Design the springy leg of a toy robot: it carries the hip's rotation to a foot that rests on the table.

The hip axis is 55 mm above the table, and the hip sleeve's mouth is 63.4 from the robot's centre plane. An identical sleeve holds the foot. Each sleeve offers a ring-shaped seat, 9.3 inside and 17 outside, 8.7 deep. A stop meets the leg's end, and 120° further round a lug's underside stands 5.6 above the seat's floor; the leg screws in right-handed, and both its ends are cemented into their sleeves, so that they hold both ways round.

The foot weighs 12 g, has a radius of 32.3 and reaches 29 beyond its sleeve's mouth. Nothing may pass 230 from the centre plane. It turns at 24 rpm, with about 0.1 N m if the foot is held, and 0.24 if a child twists it on ahead. Knocks must not break it. Two per robot, 100,000 a year.

A leg that bends any way and still turns its foot can be a plain helix. I wind it from 3.5 ABS rod, straight, on a mandrel, and set it hot.

A mean diameter of 13 puts the wire in the middle of the sleeve's seat. At a pitch of 5.5 the wire has risen 1.8 by the lug, so its top passes just under it. There are 23 turns, 126.5 long, with 6.85 in each sleeve. Whole turns leave both ends at the same angle.

The bending stiffness is about 1,940 N mm². The foot's weight acts about 20 beyond the free coil, and alone would slope the coil's end by 0.12 x 113 x (113 / 2 + 20) / 1,940 = 0.53 rad, or about 31°. The table stops it at 12°, and I draw it in that position.

At 0.1 N m the wire sees 32 x 100 / (π x 3.5³) = 24 MPa. The leg also winds up by about 0.8 of a turn, which I accept. At 0.24 N m it would see 57 MPa, past yield, but only after nearly two turns of twist; that needs a test.

The part in FreeCAD (millimetres):

```python
"""Leg coil. The origin is on the hip axis, 6.85 inside the hip sleeve's mouth; +z points away from the robot, and +y up."""

import math
import FreeCAD as App
import Part
from FreeCAD import Vector

SLEEVE_L = 17
SLEEVE_FLOOR = 8.3
COIL_R, COIL_WIRE, COIL_PITCH, COIL_TURNS = 6.5, 3.5, 5.5, 23
COIL_SEAT = SLEEVE_L - SLEEVE_FLOOR - COIL_WIRE / 2 - 0.1
COIL_FREE = COIL_TURNS * COIL_PITCH - 2 * COIL_SEAT
LEG_SAG = 12
HIP_TURN = 90


def polar(radius, degrees):
    return radius * math.cos(math.radians(degrees)), radius * math.sin(math.radians(degrees))


def coil_slope(along, sag):
    """Degrees by which its weight and its foot sink a coil, so far along it: it bends most at the root, and is straight in its sleeves."""
    share = min(max((along - COIL_SEAT) / COIL_FREE, 0), 1)
    return sag * (1 - (1 - share) ** 4)


def coil_frame(along, sag):
    """A place on a coil's middle line, which starts along +z and sinks toward -y."""
    steps = 200
    slopes = [math.radians(coil_slope(along * (k + 0.5) / steps, sag)) for k in range(steps)]
    position = Vector(0, -sum(map(math.sin, slopes)) * along / steps, sum(map(math.cos, slopes)) * along / steps)
    return App.Placement(position, App.Rotation(Vector(1, 0, 0), coil_slope(along, sag)))


def coil_point(turns, sag, start):
    """On the wire, so many turns from its end, which lies at the angle start."""
    return coil_frame(COIL_PITCH * turns, sag).multVec(Vector(*polar(COIL_R, start + 360 * turns), 0))


def coil(sag, start):
    a_turn = 12
    points = [coil_point(k / a_turn, sag, start) for k in range(-a_turn, (COIL_TURNS + 1) * a_turn + 1)]
    line = Part.BSplineCurve()
    line.interpolate(points)
    path = line.toShape(line.parameter(points[a_turn]), line.parameter(points[-a_turn - 1]))
    first = path.FirstParameter
    profile = Part.Circle(path.valueAt(first), path.tangentAt(first), COIL_WIRE / 2)
    return Part.Wire(path).makePipeShell([Part.Wire(profile.toShape())], True, True)


def make_leg_coil():
    return coil(LEG_SAG, HIP_TURN)


result = make_leg_coil()
Part.show(result)
```
